Two AA cells lie side by side in a toy, 15.8 mm apart and facing opposite ways, and this part joins the plus end of one, on the left as seen from the cells, to the minus end of the other, on the right, at up to 1.1 A. From the plane of the cell axes, the floor lies 7.2 mm below and the open top 7.0 above; at each cell a pair of plastic ribs 6.4 mm apart rises to 4.0 above, with a divider between the cells that is lower still. The minus side needs a seat for a coil spring 4.6 mm across, of 0.4 mm wire, which pushes with up to 4.3 N, no lead is attached, and the yearly need is 200,000.

One stamping with two pads saves a wire and two solder joints. I use 0.3 mm DC01 strip with nickel plating.

Each pad is 5.9 mm wide and drops between its ribs from above, where barbs on its two edges hold it. The bridge has to clear the ribs, so it runs along the top, from 4.3 to 6.8 mm above the axes. That is 0.3 mm over the ribs and 0.2 mm below the bay's top.

The bridge is 2.5 mm high and 9.9 mm long between the pads. At 0.75 mm² of steel it has about 2 milliohms, so the loss at 1.1 A is negligible.

The plus pad stays flat, because the cell's button touches it directly. The minus pad has two claws bent out of the plate, 3.5 mm apart over their outsides and 3.85 mm over their corners. The coil's bore is 3.8 mm, so its end turn springs open by 0.05 mm to pass over them, and they are then crimped to it.

The part in CadQuery (millimetres):

```python
"""Rear bridge contact. The origin is on the bay's wall, at the axis of the plus cell: x runs to the minus cell, y up, z from the wall toward the cells."""

import math
import cadquery as cq

CELL_PITCH = 15.8
CELL_Z = 141
BAY_FLOOR = 133.8
STRIP, PAD_W, BARB, BRIDGE_H = 0.3, 6.4, 0.25, 2.5  # contacts
CONTACT_TOP, CONTACT_BOTTOM = 6.8, BAY_FLOOR - CELL_Z
CLAW_W, CLAW_H, CLAW_REACH, CLAW_BEND, CLAW_GAP = 1.6, 1.6, 1.75, 0.3, 0.5  # two claws are crimped into the end of each coil


def contact_outline():
    """A pad for each of the two bays, about the first cell's axis, and the bridge over them; a barb on each edge bites into a rib of the tray."""
    half, under = PAD_W / 2 - 0.25, CONTACT_TOP - BRIDGE_H
    edge = lambda x, s: [(x + s * half, CONTACT_BOTTOM), (x + s * half, -5), (x + s * (PAD_W / 2 + BARB), -3.2), (x + s * (PAD_W / 2 + BARB), -2.5), (x + s * half, -2.2)]
    last = CELL_PITCH
    arch = [*edge(0, 1), (half, under), (last - half, under), *edge(last, -1)[::-1]]
    return [*edge(last, 1), (last + half, CONTACT_TOP), (-half, CONTACT_TOP), *edge(0, -1)[::-1], *arch]


CLAW_ROOT, CLAW_K = CLAW_REACH - CLAW_BEND - STRIP, 0.38
CLAW_ARC = math.pi / 2 * (CLAW_BEND + CLAW_K * STRIP)
CLAW_END = CLAW_ROOT + CLAW_ARC + CLAW_H - CLAW_BEND - STRIP  # in the flat
coil_at = CELL_PITCH

window_l = CLAW_END + CLAW_GAP - CLAW_ROOT
window_y = CLAW_ROOT + window_l / 2

plate = (
    cq.Workplane("XY")
    .polyline(contact_outline())
    .close()
    .pushPoints([(coil_at, window_y), (coil_at, -window_y)])
    .rect(CLAW_W + 2 * CLAW_GAP, window_l)
    .extrude(STRIP)
)

# the claws, bent up from the plate
inside = (
    cq.Workplane("XY", origin=(coil_at, 0, STRIP))
    .box(2 * CLAW_W, 2 * (CLAW_REACH - STRIP), CLAW_H, centered=(True, True, False))
    .edges("|X and <Z")
    .fillet(CLAW_BEND)
)
claws = (
    cq.Workplane("XY", origin=(coil_at, 0, 0))
    .box(CLAW_W, 2 * CLAW_REACH, CLAW_H, centered=(True, True, False))
    .edges("|X and <Z")
    .fillet(CLAW_BEND + STRIP)
    .cut(inside)
)

result = plate.union(claws)
```
